Behind this door lie the mains and drive electronics of a laser cutter, and it lifts off for service. It covers a flat steel frame 1,720 mm wide and 650 mm high, whose top corners are rounded to 25 mm. From the frame's lower left corner, the opening runs from 86 to 1,634 mm across and from 30 to 620 mm up. Two clip-in latches, each with a body 80 × 22 mm under a 98 × 29 mm flange, stand upright at 56 and 1,664 mm across, 555 mm up. They suit a panel 2 mm thick. Two hooks that carry the door and two stiffening angles, 1,100 mm long, are spot-welded to its back. An earth stud is welded there too, for a wire that is unplugged before the door comes off and plugged in again after. An acrylic trim, 74 mm high and 10 mm thick, is taped across the full width of its face. The door must keep dust out and survive knocks from passing sheets. Annual quantity: 150.

The latches call for a 2 mm panel, and welded angles already stiffen the back, so the door can stay flat. It is cut by laser from DC01 in one operation. DC01 takes the spot welds of hooks and angles, and a knock dents it where a plastic panel would crack.

The outline stays 6 mm inside the frame's edge all round, which makes the door 1,708 × 638 mm. A passing sheet then meets the frame's edge first. The door overlaps the opening by 24 mm at top and bottom and by 80 mm at the sides, where the latches need the width.

The top corners have a radius of 19 mm, so the 6 mm border runs evenly round the frame's 25 mm corners. The lower ones are rounded to 12 mm. Two upright slots of 80 × 22 mm take the latches, whose flanges hide the cut edges. The panel weighs 1,708 × 638 × 2 × 7.85×10⁻⁶ = 17 kg, or about 19 kg with its angles. The trim adds 1,708 × 74 × 10 × 1.19×10⁻⁶ = 1.5 kg and the latches 0.2 kg, so the door comes to about 21 kg. As it is 1.7 m wide and has no handles, two people should lift it off.

The part in FreeCAD (millimetres):

```python
"""Front door, seen from the front with y to the right and z up.

The origin lies 830 to the right of the frame's lower left corner and 150 below it; x = 0 is the door's back.
"""

import FreeCAD as App
import Part
from FreeCAD import Vector

SHEET = 2
CORNER = 25  # outside radius of cabinets, boxes and lids
LEFT = -830
SHELF_Y = 890
SKIRT_Z = 150
TOP = 800
FRONT_LATCHES = ((-774, 705), (834, 705))
DOOR_INSET = 6
LATCH_SLOT = (80, 22)
AHEAD = Vector(1, 0, 0)


def slab(a, b, corners):
    """An outline extruded from a to b; a corner's third number is its radius."""
    points = [Vector(a, y, z) for y, z, radius in corners]
    solid = Part.Face(Part.makePolygon(points + points[:1])).extrude(AHEAD * (b - a))
    for y, z, radius in corners:
        if radius:
            middle = Vector((a + b) / 2, y, z)
            edges = [e for e in solid.Edges if e.CenterOfMass.distanceToPoint(middle) < 0.001]
            solid = solid.makeFillet(radius, edges)
    return solid


def upright_slot(a, b, length, width, spot):
    y, z = spot
    r = width / 2
    h = length / 2 - r
    right = Part.LineSegment(Vector(a, y + r, z - h), Vector(a, y + r, z + h))
    top = Part.Arc(Vector(a, y + r, z + h), Vector(a, y, z + h + r), Vector(a, y - r, z + h))
    left = Part.LineSegment(Vector(a, y - r, z + h), Vector(a, y - r, z - h))
    bottom = Part.Arc(Vector(a, y - r, z - h), Vector(a, y, z - h - r), Vector(a, y + r, z - h))
    outline = Part.Wire([c.toShape() for c in (right, top, left, bottom)])
    return Part.Face(outline).extrude(AHEAD * (b - a))


def front_outline(inset, foot=0):
    left, right, top = LEFT + inset, SHELF_Y - inset, TOP - inset
    return [(right, SKIRT_Z + inset, foot), (right, top, CORNER - inset), (left, top, CORNER - inset), (left, SKIRT_Z + inset, foot)]


door = slab(0, SHEET, front_outline(DOOR_INSET, 12))
for spot in FRONT_LATCHES:
    door = door.cut(upright_slot(0, SHEET, *LATCH_SLOT, spot))

result = door
Part.show(result)
```
